- Carries seven cased electrical units, 4.8 kg in all, round the column of a mobile robot.
- It stands on the column's foot plate, which is the datum for heights. The column is 101.6 mm across.
- Unit centres: front 147.6 and 308.6 mm; left 119.6 and 286.6; rear 156.6; right 109.6 and 239.6.
- Each unit has two diagonal holes for M4 screws, at the upper left and the lower right as seen from outside. Their distances from the unit's centre, in height and sideways, in the order above: front 114 and 36 mm, 21 and 12; left 85.5 and 36, 51 and 31.5; rear 91 and 36; right 41 and 24, 51 and 29. The highest screw is at 337.6 mm.
- The rear unit is 170 mm high, 130 wide and 45 deep. At its top corners the outer covers leave a radius of 122 mm.
- Cable ports in the column begin at 392 mm and must stay free.
- A protective earth screw, M4, is needed on the rear face, 24.6 mm up and 25 mm right of the middle as seen from outside.
- Units must come off singly from outside. 120 a year.

Four flat faces round a round post suggest a square tube. I take 114.3 × 3.2 mm in S235, sawn to 344.6 mm and welded to the foot plate. The size has little freedom: a 100 mm tube won't pass over the column, and a 120 mm one puts the rear unit's corners at √(105² + 65²) = 123.5 mm, into the covers. This one puts them at 121.

Its top ends 7 mm above the highest screw and well below the cable ports. Fifteen M4 holes are tapped through the wall, two for each unit and one for earth. With 3.2 mm there are over four threads, enough for units of at most 1.9 kg, and nobody has to reach a nut inside. The powder coat is masked at the earth screw.

The part in CadQuery (millimetres):

```python
"""Unit rack. z = 0 is the floor; the top of the column's foot plate, from which the brief gives heights, is at z = 125.4. x points to the front."""

import math
import cadquery as cq

MOUNT_Z = 802  # the arm's mounting face above the floor
PLATE_T = 12.7
CASTOR_H = 100
DECK = CASTOR_H + PLATE_T
COLUMN_Z = (DECK + PLATE_T, MOUNT_Z - PLATE_T)
RACK, RACK_TOP = (114.3, 3.2, 6.4), 470  # the square tube round the column that carries the control gear: side, wall, corner
UNITS = {"Drive supply": (0, 273, (216, 127, 41)), "Logic supply": (90, 245, (159, 97, 30)), "Backup battery": (90, 412, (90, 75, 40)),  # face of the rack, height of the middle, size
         "Computer": (180, 282, (170, 130, 45)), "Brake chopper": (270, 235, (70, 60, 35)), "Safety relay": (270, 365, (90, 70, 50)), "Rail fuse": (0, 434, (30, 36, 32))}
RACK_EARTH = (-25, 150)  # the earth screw: y and height on the rack


def on_rack(angle, z):
    """On a face of the rack, with x up."""
    a = math.radians(angle)
    out = (math.cos(a), math.sin(a), 0)
    return cq.Workplane(cq.Plane(origin=(0, 0, z), xDir=(0, 0, 1), normal=out)).workplane(offset=RACK[0] / 2)


def strip_half(name):
    return min(UNITS[name][2][1] / 2 - 14, 28)


def unit_screws(name):
    x, y = UNITS[name][2][0] / 2 + 6, strip_half(name) + 8
    return [(x, y), (-x, -y)]


def screw_holes(face, points):
    """M4 threads through the wall, at their full diameter."""
    return face.pushPoints(points).circle(4 / 2).extrude(-(RACK[1] + 1.5))


side, wall, corner = RACK
height = RACK_TOP - COLUMN_Z[0]
foot = cq.Workplane("XY", origin=(0, 0, COLUMN_Z[0]))
inside = foot.rect(side - 2 * wall, side - 2 * wall).extrude(height).edges("|Z").fillet(corner - wall)
rack = foot.rect(side, side).extrude(height).edges("|Z").fillet(corner).cut(inside)

for name, (angle, z, _) in UNITS.items():
    rack = rack.cut(screw_holes(on_rack(angle, z), unit_screws(name)))
rack = rack.cut(screw_holes(on_rack(180, RACK_EARTH[1]), [(0, RACK_EARTH[0])]))

result = rack
```
